The rod of a single-acting lift cylinder pushes up the fork frame of a pallet truck. Datum: the piston's upper face, z along the rod.

1. The piston is 36 mm long, with an M20 x 1.5 thread and a recess 21.6 mm wide and 4 mm deep in its upper face for an O-ring of 17 x 2.5 mm.
2. The cylinder's head lies at z = 125 to 181 with the piston down. Its guide, seal and wiper suit a 45 mm rod, and the head is slipped on over the rod's free end.
3. The stroke is 125 mm.
4. At z = 227 the rod turns on a 25 mm cross pin, in a bush 28 mm outside and 35 mm long, between lugs 47 mm apart.
5. It pushes with 31.5 kN, and 39.6 kN at the relief valve. It never pulls a load.
6. 600 a year.

This rod only pushes, so its joints can bear on faces. The lower end is a 20 mm stud for the piston, and the 45 mm body rests on the piston's face with a shoulder. At relief that ring bears 39 600/1050 = 38 MPa, and the thread carries none of it. An undercut beside the shoulder takes the O-ring, which stops oil creeping along the thread.

The material is C45, turned, then ground and hard-chromed where seal and wiper run. Raised, the pins are about 480 mm apart. Euler's load for 45 mm is π² x 210 000 x 201 000/480² = 1.8 MN, so buckling doesn't matter.

The bush goes into a 28 mm cross bore, whose rounded edge stays 31 mm clear of the head when lowered. It bears 31 500/(25 x 35) = 36 MPa. The rod ends 22 mm beyond the pin, with a 3 mm chamfer that leads it into the seals. These must then pass the open cross bore. Left sharp, its edges would be as keen as 52 degrees at the sides and would cut them, so both have a radius of 1 mm, polished after chroming. At the bore's sides this leaves each end of the bush unbacked for 2 mm, but the push bears on the bore's lower side, which backs the bush's full length.

The model, in FreeCAD:

```python
"""Ram rod. The piston's upper face, the brief's datum, is at z = 128 here."""

import FreeCAD as App
import Part
from FreeCAD import Vector

BUSH_D = 28
BUSH_EDGE = 1  # radius of the cross bore's edges, polished after chroming: seal and wiper are slipped over them
RAM_LENGTH = 355
RAM_ROD_D = 45
PISTON_START = 92
PISTON_LENGTH = 36
PISTON_THREAD = 20


def spin(profile):
    """Revolves a profile (radius, height) about the z axis."""
    points = [Vector(r, 0, z) for r, z in profile]
    face = Part.Face(Part.makePolygon(points + points[:1]))
    return face.revolve(Vector(0, 0, 0), Vector(0, 0, 1), 360)


PISTON_END = PISTON_START + PISTON_LENGTH
RAM_ROD = [
    (0, PISTON_START + 4),
    (PISTON_THREAD / 2 - 1.2, PISTON_START + 4),
    (PISTON_THREAD / 2, PISTON_START + 5.2),
    (PISTON_THREAD / 2, PISTON_END - 4),
    (8.8, PISTON_END - 4),
    (8.8, PISTON_END),
    (RAM_ROD_D / 2 - 1, PISTON_END),
    (RAM_ROD_D / 2, PISTON_END + 2.5),
    (RAM_ROD_D / 2, RAM_LENGTH + 19),
    (RAM_ROD_D / 2 - 3, RAM_LENGTH + 22),
    (0, RAM_LENGTH + 22),
]

rod = spin(RAM_ROD)
bore = Part.makeCylinder(BUSH_D / 2, 2 * RAM_ROD_D, Vector(0, RAM_ROD_D, RAM_LENGTH), Vector(0, -1, 0))
rod = rod.cut(bore)  # starts and ends clear of the rod, which leaves clean edges to round
rod = rod.makeFillet(BUSH_EDGE, [e for e in rod.Edges if abs(e.CenterOfMass.y) > BUSH_D / 2])

result = rod
Part.show(result)
```
